Job: connect the finish of one motor coil to the start of the next coil in its phase, at the rear of the stator. Nine links serve one motor, so we need 54,000 a year.

The two wire ends are 1.6 mm thick, stand parallel to the shaft and get soldered in. Seen from the motor's axis, one stands at 57.9 mm radius and the other at 73.7 mm, 69.4 degrees apart.

The links lie side by side on a flat plastic carrier, each turned 30 degrees from the last, with plastic ribs 1.2 mm wide and 2 mm high between them. That puts neighbouring paths about 6.7 mm apart, and they must never touch. The wires end 1.6 mm above the carrier's floor. Current is 16.7 A continuous and 42 A at peak, next to a hot winding.

Nine identical links can lie in one plane only if each gains radius steadily as it goes round. The link is therefore a flat bow that runs from 57.9 to 73.7 mm radius through the mean radius halfway. Turned by 30 degrees, it clears its neighbour all the way.

It is blanked from 0.76 mm copper strip, where one bow nests inside the next and little is wasted. A width of 3.6 mm leaves about 0.9 mm to the rib on each side. The section is 2.7 mm², against 2.0 mm² for the wire, so at 6 A/mm² the link runs cooler than the coil that feeds it.

The holes are 1.8 mm, which gives a 1.6 mm wire 0.1 mm of solder all round. The wire stands 0.8 mm above the link for the iron to reach. Tin plating helps the solder to flow. The ends are round, so no corner reaches towards the next lane.

The part in OpenSCAD (millimetres):

```openscad
// Coil link. From one coil's finish to the start of the next coil of its phase.

$fn = 96;

TEETH = 12;
TURN_PITCH = 1.93;
LAYER_PITCH = 1.93;
LAYER_TURNS = [9, 8, 6];
FIRST_TURN = 67.9;
FIRST_LAYER = 9.4;
LEAD_OUT = 5.2;
LINK_W = 3.6;
LINK_T = 0.76;
LINK_HOLE = 1.8;
eps = 0.01;

function polar(r, angle) = r * [cos(angle), sin(angle)];

// The wire's ends, on a tooth that lies along x. The layers run in, out and in again.
place = LAYER_TURNS[0] - LAYER_TURNS[1] + LAYER_TURNS[2] - 1;
START = [FIRST_TURN + LEAD_OUT, -FIRST_LAYER];
FINISH = [FIRST_TURN - place * TURN_PITCH, FIRST_LAYER + 2 * LAYER_PITCH];

START_R = norm(START);
START_ANGLE = -atan2(START[1], START[0]);
FINISH_R = norm(FINISH);
FINISH_ANGLE = -atan2(FINISH[1], FINISH[0]);
TOOTH_STEP = 360 / TEETH;
PHASES = 3;
LINK_SPAN = PHASES * TOOTH_STEP + FINISH_ANGLE - START_ANGLE;
LINK_WAY = [
    polar(FINISH_R, LINK_SPAN / 2),
    polar((FINISH_R + START_R) / 2, 0),
    polar(START_R, -LINK_SPAN / 2)
];

// The centre of the circle through three points.
function arc_centre(p) =
    let (b = p[1] - p[0], c = p[2] - p[0], bb = b * b, cc = c * c)
    p[0] + [c[1] * bb - b[1] * cc, b[0] * cc - c[0] * bb] / (2 * cross(b, c));

// Points along an arc, without its last one.
function arc(centre, r, from, to, steps = $fn) =
    [for (i = [0 : steps - 1]) centre + polar(r, from + (to - from) * i / steps)];

// A bow through three points, with round ends.
module strip(way, width) {
    centre = arc_centre(way);
    r = norm(way[0] - centre);
    high = atan2(way[0][1] - centre[1], way[0][0] - centre[0]);
    low = atan2(way[2][1] - centre[1], way[2][0] - centre[0]);
    polygon(concat(
        arc(centre, r + width / 2, low, high),
        arc(way[0], width / 2, high, high + 180, $fn / 2),
        arc(centre, r - width / 2, high, low),
        arc(way[2], width / 2, low + 180, low + 360, $fn / 2)
    ));
}

holes = [LINK_WAY[0], LINK_WAY[2]];

difference() {
    linear_extrude(LINK_T)
        strip(LINK_WAY, LINK_W);
    for (p = holes)
        translate([p[0], p[1], -eps])
            cylinder(d = LINK_HOLE, h = LINK_T + 2 * eps);
}
```
